Small job, but we use 2,250 a year: a distance piece that holds sheet-metal cable guards off a robot's castings. Each one stands between a machined spot face, which reaches at least 7.5 mm out from the screw's axis on every side, and a 3 mm steel guard with a 7 mm hole. The distance from face to guard is 54.5 mm, which leaves room for a 52 mm harness and its clip. An M6 × 70 screw runs through it and clamps guard and distance piece with up to 12 kN. The air is oily and damp, and the pieces stay visible on the finished machine, next to black guards.

At 2,250 a year this is bar work on a lathe: face, drill, part off. I choose 6061-T6 aluminium because it cuts fast, and have it anodised black to match the guards and resist damp.

The length is 54.5. The bore is 6.6, which lets an M6 screw pass freely but keeps the piece near the screw's centre. The outside is 14. Even when the play in the bore sets the piece 0.3 mm off centre, it reaches only 7.3 mm out, so it stays on the smallest spot face.

The ends are the weakest place, because their corners are broken by 0.5 mm. That leaves a ring from 7.6 to 13 across, or 87 mm². Under 12 kN it carries 137 MPa, about half the alloy's yield strength. When centred, the ring also lies wholly on steel round the guard's 7 mm hole.

The part in OpenSCAD (millimetres):

```openscad
// Guard spacer.

$fn = 96;

EDGE_BREAK = 0.5;
SPACER = 54.5;
outside = 14;
inside = 6.6;

// Radius and z round the half section, outside first, with every square outer corner broken.
module turned_outline(outside, inside, end) {
    r = outside / 2;
    bore = inside / 2;
    polygon([
        [r - EDGE_BREAK, 0],
        [r, EDGE_BREAK],
        [r, end - EDGE_BREAK],
        [r - EDGE_BREAK, end],
        [bore + EDGE_BREAK, end],
        [bore, end - EDGE_BREAK],
        [bore, EDGE_BREAK],
        [bore + EDGE_BREAK, 0]
    ]);
}

module guard_spacer() {
    rotate_extrude()
        turned_outline(outside, inside, SPACER);
}

guard_spacer();
```
